- Keeps coolant and fine chips out of a switch console, between its lid and the steel border that the lid closes on.
- The border is 386 mm wide outside, round a window 344 mm wide. It bends with the lid: by 33° at the desk's top and by 54° at the desk's front edge, 154 mm further down.
- It starts 19 mm behind the upper bend and ends 394 mm below the lower one. The window runs from 8 mm below the upper bend to 372 mm below the lower.
- The closed lid rests on the console's side walls, 2 mm above the border.
- Six M5 screws pass through, 180 mm to each side of the middle: 16 mm below the upper bend, and 240 and 378 mm below the lower.
- The lid is opened for electrical service, and the seal stays on the border.
- 150 yearly.

The side walls set the gap at 2 mm, as long as the screws are tightened only until the lid lies on them. The screws stand 13 mm inside the walls, and tightened hard they bend lid and border together. So the seal's thickness sets how much it is pressed. I take 3 mm foam, which the lid squeezes by a third: enough to follow the small unevenness of bent sheet.

The six screws alone, though, would let the foam bow the lid's lower edge, where they stand 360 mm apart. Even soft closed-cell foam presses back with some 0.02 N/mm², or 0.4 N per mm of edge. Under that a 100 mm strip of the lid's 2 mm sheet would bow 0.4 × 360⁴ / (384 × 210,000 × 67) = 1.2 mm, even with its ends held stiffly. The border's strip behind it is 2 mm sheet too, but only 22 mm wide and held only at its ends: with 15 in place of 67, the same sum gives 5.6 mm inward. So most of the 1 mm squeeze would be lost in the middle. I have therefore asked the designers of lid and border for a seventh M5 screw in the middle of that edge, 383 mm below the lower bend: a 5.5 mm hole in the lid, and a 7 mm hole in the border with a weld nut behind it. Half the span bows a sixteenth as much, so lid and border together give some 0.4 mm, and over half of the squeeze stays. The seal has an 11 mm hole there, for two M5 washers, 2 mm thick together, that keep the gap. They are glued to the border, or they would drop out when the lid is opened.

The foam has closed cells, since an open one would soak up coolant and pass it on.

It is cut flat, as one closed frame, and glued to the border. Foam of this thickness goes over bends of 33° and 54° by itself, and a single piece has no butt joints at the corners to leak.

The frame is as wide as the border, 21 mm at the sides. The six screw holes at the sides are 7 mm, so the M5 screws turn without catching the foam. Between hole and window 4.5 mm of foam remain, and 9.5 mm on the outer side. The hole for the washers leaves 5.5 mm toward the window and 5 mm below.

CAD program (FreeCAD, mm):

```python
"""Console seal, drawn unsqueezed and in its place in the machine.

z is the height over the floor, the operator stands at -x, and the lid's upper and lower bends lie at DESK_TOP and DESK_EDGE."""

import math
import FreeCAD as App
import Part
from FreeCAD import Vector

FRONT = -390
SHEET = 2
CONSOLE_HALF = 195
DESK_TOP, DESK_EDGE, KNEE = (-412, 1042), (-519, 932), (-408, 278)
SEAM_Z = 541
DESK_SLOPE = math.degrees(math.atan2(DESK_TOP[1] - DESK_EDGE[1], DESK_TOP[0] - DESK_EDGE[0]))
APRON_LEAN = math.degrees(math.atan2(KNEE[0] - DESK_EDGE[0], DESK_EDGE[1] - KNEE[1]))
LID_SCREW_Y, DESK_SCREW, APRON_SCREWS = 180, 16, (240, 378)
MIDDLE_SCREW, WASHER_HOLE = 383, 11  # in the lower edge, where two M5 washers keep the gap
LID_RISE = 13
WINDOW_HALF, SEAL_T, SEAL_GAP = 172, 3, 2  # the frame under the lid and its foam
PX = Vector(1, 0, 0)
PY = Vector(0, 1, 0)
PZ = Vector(0, 0, 1)


def polar(r, angle, about=(0, 0)):
    return about[0] + r * math.cos(math.radians(angle)), about[1] + r * math.sin(math.radians(angle))


def desk(down, y):
    """A place on the console's desk, z out of it and y up the slope."""
    top = App.Placement(Vector(DESK_TOP[0], y, DESK_TOP[1]), App.Rotation(PY, -DESK_SLOPE))
    return top * App.Placement(Vector(-down, 0, 0), App.Rotation(PZ, -90))


def apron(down, y):
    """A place on the lid's leaning front, measured down from the lower bend."""
    edge = App.Placement(Vector(DESK_EDGE[0], y, DESK_EDGE[1]), App.Rotation(PY, -90 - APRON_LEAN))
    return edge * App.Placement(Vector(-down, 0, 0), App.Rotation(PZ, -90))


def apron_x(z):
    return DESK_EDGE[0] + (DESK_EDGE[1] - z) * math.tan(math.radians(APRON_LEAN))


def pierce(shape, places, d, depth):
    for place in places:
        hole = Part.makeCylinder(d / 2, 2 * depth, Vector(0, 0, -depth))
        shape = shape.cut(hole.transformed(place.toMatrix()))
    return shape


def outline(points):
    """A face in XY through (u, v, corner radius)."""
    corners = []
    for before, p, after in zip(points[-1:] + points[:-1], points, points[1:] + points[:1]):
        corner, r = Vector(p[0], p[1], 0), p[2]
        back = (Vector(before[0], before[1], 0) - corner).normalize()
        on = (Vector(after[0], after[1], 0) - corner).normalize()
        half = back.getAngle(on) / 2
        reach = r / math.tan(half)
        middle = corner + (back + on).normalize() * (r / math.sin(half) - r)
        corners.append((corner + back * reach, middle, corner + on * reach, r))
    edges = []
    for (start, middle, end, r), following in zip(corners, corners[1:] + corners[:1]):
        if r:
            edges.append(Part.Arc(start, middle, end).toShape())
        edges.append(Part.LineSegment(end, following[0]).toShape())
    return Part.Face(Part.Wire(edges))


def inset(points, t):
    """The line that runs t to the left of an open one."""
    ways = [Vector(b[0] - a[0], b[1] - a[1], 0).normalize() for a, b in zip(points, points[1:])]
    lefts = [Vector(-w.y, w.x, 0) for w in ways]
    shifts = [(a + b) * (t / (1 + a.dot(b))) for a, b in zip(lefts[:1] + lefts, lefts + lefts[-1:])]
    return [(p[0] + s.x, p[1] + s.y) for p, s in zip(points, shifts)]


def folded(points, t, r=None):
    """The section of a bent sheet: one face runs through the points, the metal lies to its left, and r is the inside radius."""
    r = r or t
    left = [(b[0] - a[0]) * (c[1] - b[1]) > (b[1] - a[1]) * (c[0] - b[0]) for a, b, c in zip(points, points[1:], points[2:])]
    near = [0, *[r + t if k else r for k in left], 0]
    far = [0, *[r if k else r + t for k in left], 0]
    return [(*p, k) for p, k in zip(points, near)] + [(*p, k) for p, k in zip(inset(points, t), far)][::-1]


def oblong(u, v, r=0):
    return [(u[0], v[0], r), (u[1], v[0], r), (u[1], v[1], r), (u[0], v[1], r)]


LID_LEDGE = 21.5
CONSOLE_TOP = polar(LID_LEDGE, LID_RISE, DESK_TOP)[1]
UNDER_LID = [polar(LID_LEDGE - 2.4, LID_RISE, DESK_TOP), DESK_TOP, DESK_EDGE]  # short of the back wall
LID_SCREW_PLACES = [place for y in (-LID_SCREW_Y, LID_SCREW_Y) for place in (desk(DESK_SCREW, y), *(apron(down, y) for down in APRON_SCREWS))]


def console_border(depth, t):
    """A border that follows the lid at that depth under its face."""
    half = CONSOLE_HALF - SHEET
    line = inset([*UNDER_LID, (apron_x(SEAM_Z + 3), SEAM_Z + 3)], depth)
    section = outline(folded(line, t)).rotated(Vector(0, 0, 0), PX, 90)
    border = section.translated(PY * -half).extrude(PY * (2 * half))

    inside = outline(oblong((DESK_EDGE[0] - 20, FRONT - SHEET), (-half, half), 2 * SHEET))
    border = border.common(inside.translated(PZ * SEAM_Z).extrude(PZ * (CONSOLE_TOP - SEAM_Z)))

    for place, span in ((desk(0, 0), (-170, -8)), (apron(0, 0), (-372, 10))):
        window = outline(oblong((-WINDOW_HALF, WINDOW_HALF), span, 5)).extrude(PZ * -12)
        border = border.cut(window.transformed(place.toMatrix()))
    return border.removeSplitter()


seal = console_border(SHEET + SEAL_GAP - SEAL_T, SEAL_T)
seal = pierce(seal, LID_SCREW_PLACES, 7, 5)
seal = pierce(seal, [apron(MIDDLE_SCREW, 0)], WASHER_HOLE, 5)

result = seal.removeSplitter()
Part.show(result)
```
